In a robot's wrist, one short hollow shaft drives the tilt axis while a second shaft turns inside it. Distances run backward from the wrist centre.

- Mitre gear: bore 24, 25 to 44, with a 4 × 4 × 10 key
- Two 6005 bearings, 46 to 58 and 70 to 82, carry the shaft. The rear one needs a shoulder behind it. Spacer rings fill 44 to 46, between gear and bearing, and 58 to 70.
- A seal lip for Ø30 runs between 84 and 91.
- Splined coupling: bore 24, from 92 back, with the same key
- Inner shaft: Ø12, on needle bearings of Ø16 × 10 at 26 to 36 and 95 to 105, with a Ø16 × 3 seal behind the second
- Its bronze thrust washers, Ø22 × 2, run on the hollow shaft's end faces, at 26 and 108.
- Torque is 7.5 N·m, 19 at peak, both ways.
- The needle cups must not be squeezed.
- 600 are needed a year.

The torque is small; the difficulty is fitting keys outside and needle bearings inside the same wall. Over the needles the tube is 24 outside and 16 inside, and a 2.4 mm keyway leaves 1.6 mm. A heavy press fit there would close the cups, so the gear and coupling seats are only 0.01 mm over size and the keys take the torque. At 19 N·m a key presses on the shaft with about 110 MPa, which 42CrMo4 bears.

One collar, Ø30 and 10 mm long, does three jobs: it is the rear bearing's shoulder, the seal's track and the stop for the coupling. From there the diameters fall to 25 for the bearings and 24 for the gear, so everything slides on from its own end.

Between the needles the bore is 14, which clears the inner shaft by 1 mm all round and gives each cup a shoulder. The shaft is turned and its keyways are milled. The collar is then induction-hardened to at least 45 HRC, because the seal's lip would wear a groove in 42CrMo4 as tempered, and the seats and seal track are ground.

CAD program (build123d, mm):

```python
"""J5 stub shaft."""

import math
from typing import NamedTuple
from build123d import *

FOREARM_L = 1016
LEAD = 0.5  # lead-in chamfer
SLIP = 0.02
PRESS = 0.03
RING_FIT = 0.01
PITCH = {3: 0.5, 4: 0.7, 5: 0.8, 6: 1, 8: 1.25, 10: 1.5, 12: 1.75, 16: 2, 20: 2.5}
CLEAR = {3: 3.4, 4: 4.5, 5: 5.5, 6: 6.6, 8: 9, 10: 11, 12: 13.5, 16: 17.5, 20: 24}
COUNTERBORE = {4: 8, 5: 10, 6: 11, 8: 15, 10: 18, 12: 20, 16: 26, 20: 44}
DRILL_POINT, JIG_POINT = 140, 118
BACKLASH = 0.1


def point(way, level, at=(0, 0)):
    """A point at a level along an axis; at gives its other two coordinates, in the order x, y, z."""
    rest = list(at)
    rest.insert("XYZ".index(way[1]), level)
    return Vector(*rest)


def face(way, level=0, at=(0, 0)):
    """The plane there that looks along way."""
    return Plane(point(way, level, at), x_dir=(0, 1, 0) if way[1] == "X" else (1, 0, 0), z_dir=point(way, int(way[0] + "1")))


def spot(way, level=0, at=(0, 0)):
    return face(way, level, at).location


def polar(r, angle, about=(0, 0)):
    return about[0] + r * math.cos(math.radians(angle)), about[1] + r * math.sin(math.radians(angle))


def outline(way, level, points, radius=0, inset=0):
    """A polygon with round corners, sketched on the plane that looks along way."""
    plane = face(way, level)
    flat = [tuple(plane.to_local_coords(point(way, level, p)))[:2] for p in points]
    if sum(a[0] * b[1] - a[1] * b[0] for a, b in zip(flat, flat[1:] + flat[:1])) < 0:
        flat.reverse()
    with BuildSketch(plane) as sketch:
        Polygon(*flat, align=None)
        if inset:
            offset(amount=-inset, kind=Kind.INTERSECTION)
        if radius:
            fillet(sketch.vertices(), radius)
    return sketch.sketch


def spin(points, on=Plane.XY, radius=0, mode=Mode.ADD):
    """Revolves a section of (diameter, height) points about the plane's normal."""
    with BuildSketch(Plane(on.origin, x_dir=on.x_dir, z_dir=-on.y_dir)) as sketch:
        Polygon(*[(d / 2, z) for d, z in points], align=None)
        if radius:
            fillet([v for v in sketch.vertices() if v.X > 1], radius)
    revolve(sketch.sketch, Axis(on.origin, on.z_dir), mode=mode)


class Steps(NamedTuple):
    """A turned section from z = start: (diameter, up to z) outside and inside, all outer corners chamfered."""

    start: float
    outside: list
    inside: list = ()
    edge: float = LEAD

    def section(self):
        def side(steps):
            levels = [self.start, *(z for _, z in steps)]
            return [Vector(d / 2, z) for (d, _), a, b in zip(steps, levels, levels[1:]) for z in (a, b)]

        rim, out = side(self.outside) + side(self.inside or [(0, self.outside[-1][1])])[::-1], []
        for before, here, after in zip(rim[-1:] + rim, rim, rim[1:] + rim[:1]):
            size = min(self.edge, 0.4 * (here - before).length, 0.4 * (after - here).length)
            broken = size > 0.1 and here.X > 0 and (here - before).cross(after - here).Z > 0
            out += [here + (p - here).normalized() * size for p in (before, after)] if broken else [here]
        return [(2 * p.X, p.Y) for p in out]


class Holes(NamedTuple):
    """Holes for screws of size m (or reamed or drilled to m) in the face that looks along way."""

    kind: str  # "clear", "sunk", "tap", "tap through", "ream" or "drill"
    m: float
    way: str
    level: float
    at: list
    depth: float
    bore: float = 0  # depth of the counterbore
    frame: Location = Location()
    blind: bool = False  # drilled or reamed in a jig, and ends in the metal
    fine: float = 0  # the pitch, if it isn't the coarse one

    @property
    def pitch(self):
        return self.fine or PITCH[self.m]

    @property
    def d(self):
        return CLEAR[self.m] if self.kind in ("clear", "sunk") else round(self.m - self.pitch + 0.01, 1) if "tap" in self.kind else self.m - 0.2 * (self.kind == "ream")

    @property
    def drilled(self):
        return self.depth + (2.5 * self.pitch if self.kind == "tap" else 1.5 if self.kind == "ream" and not self.blind else 0)

    def places(self):
        return [self.frame * spot(self.way, self.level, p) for p in self.at]

    def solids(self):
        sized = [(self.m, 0), (self.m, -self.depth), (self.d, -self.depth)]
        mouth = {"sunk": [(2.24 * self.m, 0), (self.d, self.d / 2 - 1.12 * self.m)], "tap": sized, "ream": sized}
        d = self.m if self.kind == "tap through" else self.d
        wall = [(COUNTERBORE[self.m], 0), (COUNTERBORE[self.m], -self.bore), (d, -self.bore)] if self.bore else mouth.get(self.kind, [(d, 0)])
        tip = d / 2 / math.tan(math.radians((JIG_POINT if self.blind else DRILL_POINT) / 2))
        with BuildPart() as hole:
            spin(dict.fromkeys([(0, 0), *wall, (d, -self.drilled), (0, -self.drilled - tip)]))
        return [place * hole.part for place in self.places()]

    def threads(self):
        return [{"male": False, "d": self.m, "pitch": self.pitch, "from": list(p.position), "to": list((p * Pos(0, 0, -self.depth)).position)} for p in self.places()]


class Flat(NamedTuple):
    """A milled face, pocket, window or keyway over the box (u0, v0, u1, v1), cut from top down to level."""

    way: str
    level: float
    top: float
    box: tuple
    radius: float = 12
    frame: Location = Location()

    def places(self):
        return [self.frame * spot(self.way, self.level)]

    def solids(self):
        u0, v0, u1, v1 = self.box
        with BuildPart() as room:
            with BuildSketch(face(self.way, self.level, ((u0 + u1) / 2, (v0 + v1) / 2))):
                if u1 - u0 == 2 * self.radius:
                    SlotOverall(v1 - v0, u1 - u0, rotation=90)
                else:
                    RectangleRounded(u1 - u0, v1 - v0, self.radius)
            extrude(amount=abs(self.top - self.level))
        return [self.frame * room.part]


def machine(cuts):
    """Takes the named features off the piece that is being built."""
    for cut in cuts.values():
        add(cut.solids(), mode=Mode.SUBTRACT, clean=False)


def key_seat(d, key, z):
    """A keyway in a shaft, 0.6 of the width deep, for a DIN 6885 key (width, length) that begins at z."""
    return Flat("+X", d / 2 - 0.6 * key[0], d / 2 + 1, (-key[0] / 2, z, key[0] / 2, z + key[1]), key[0] / 2)


def tooth_gap(module, teeth, heights=(0, 1.1)):
    """One flank of the gap between two 20 degree involute teeth, as (radius, angle from the gap's middle)."""
    pitch, pressure = module * teeth / 2, math.radians(20)
    base, root = pitch * math.cos(pressure), pitch - 1.25 * module
    involute = lambda a: math.tan(a) - a
    half = lambda r: math.degrees((math.pi * module / 2 + BACKLASH) / 2 / pitch - involute(pressure) + involute(math.acos(min(base / r, 1))))
    low = max(base, pitch - module)
    return [(root, 0.8 * half(root)), *((r, half(r)) for r in (low, *(pitch + h * module for h in heights)))]


class Teeth(NamedTuple):
    module: float
    count: int
    z0: float
    z1: float

    @property
    def tip(self):
        return self.module * (self.count + 2)

    def hob(self):
        """Cuts the gaps; a tooth lies on +x."""
        left, right = ([polar(r, side * a) for r, a in tooth_gap(self.module, self.count)] for side in (1, -1))
        with BuildSketch(Plane.XY.offset(self.z0)) as gap:
            with BuildLine():
                Polyline(left[1], left[0], right[0], right[1])
                ThreePointArc(*right[1:])
                Line(right[3], left[3])
                ThreePointArc(*left[1:])
            make_face()
        cutter = extrude(gap.sketch, self.z1 - self.z0, dir=(0, 0, 1), mode=Mode.PRIVATE)
        with PolarLocations(0, self.count, 180 / self.count):
            add(cutter, mode=Mode.SUBTRACT)

    def socket(self):
        """The outline of the splined hole in which these teeth slide."""
        flank = [(r, a - math.degrees(SLIP / r)) for r, a in tooth_gap(self.module, self.count, (-0.3, 0.3, 1.2))]
        gap = [*((r, -a) for r, a in flank[::-1]), *flank]
        return [polar(r, a + (k + 0.5) * 360 / self.count) for k in range(self.count) for r, a in gap]


BEARINGS = {6000: (10, 26, 8), 6005: (25, 47, 12), 6202: (15, 35, 11), 6203: (17, 40, 12), 6204: (20, 47, 14), 6205: (25, 52, 15), 6805: (25, 37, 7), 6816: (80, 100, 10), 7001: (12, 28, 8)}


def journal(number):
    return BEARINGS[number][0] + RING_FIT


class Mitre(NamedTuple):
    """A catalogue mitre gear, measured from the apex of its cone."""

    module: float
    count: int
    face: int
    bore: int
    hub: int
    front: int
    back: int
    key: tuple


LARGE_MITRE, SMALL_MITRE = Mitre(2, 26, 10, 24, 36, 25, 44, (4, 10)), Mitre(1.5, 20, 7, 10, 20, 11, 24, (3, 10))
MITRE_KEY = (SMALL_MITRE.bore, SMALL_MITRE.key, SMALL_MITRE.front + 1.5)
STUB_COLLAR = (82, 92)
STUB_ENDS, THRUST_T, END_FLOAT, NEEDLE_L, NEEDLE_SEAL_L = (26, 108), 2, 0.1, 10, 3
SPLINES = {"J5": Teeth(0.8, 28, FOREARM_L - 172, FOREARM_L - 152), "J6": Teeth(0.5, 22, FOREARM_L - 140, FOREARM_L - 124)}
SPLINE_HOLES = {"J5": (150, 173), "J6": (122, 140)}
STUBS = {  # the seats over needle bearings are only just tight, and their keys take the torque
    "J5": Steps(STUB_ENDS[0], [(24 + RING_FIT, LARGE_MITRE.back + 1), (journal(6005), STUB_COLLAR[0]), (30, STUB_COLLAR[1]), (24 + RING_FIT, STUB_ENDS[1])],
                [(16, STUB_ENDS[0] + NEEDLE_L), (14, STUB_ENDS[1] - NEEDLE_L - NEEDLE_SEAL_L), (16, STUB_ENDS[1])], 0.3),
    "J6": Steps(SMALL_MITRE.front, [(10 + PRESS, SMALL_MITRE.back), (12, STUB_ENDS[1] + THRUST_T + END_FLOAT), (18, SPLINE_HOLES["J6"][1])], edge=0.3),
}
J6_SOCKET, SOCKET_MOUTH = Holes("ream", 10, "+Z", SPLINE_HOLES["J6"][1], [(0, 0)], 21, blind=True), 13
STUB_KEYS = {"J5": [(24, LARGE_MITRE.key, z) for z in (STUB_ENDS[0] + 6, STUB_COLLAR[1] + 3)], "J6": [MITRE_KEY]}


def stub_cuts(joint):
    return {f"{end} keyway": key_seat(*key) for end, key in zip(("front", "rear"), STUB_KEYS[joint])}


def spline_hole(joint):
    z0, z1 = SPLINE_HOLES[joint]
    extrude(outline("+Z", z0, SPLINES[joint].socket()), z1 - z0, mode=Mode.SUBTRACT)


joint = "J5"

with BuildPart() as stub:
    spin(STUBS[joint].section())
    machine(stub_cuts(joint))
    if joint == "J6":
        machine({"socket": J6_SOCKET})
        spin([(0, J6_SOCKET.level), (SOCKET_MOUTH, J6_SOCKET.level), (0, J6_SOCKET.level - SOCKET_MOUTH / 2)], mode=Mode.SUBTRACT)
        spline_hole(joint)

result = stub.part
```
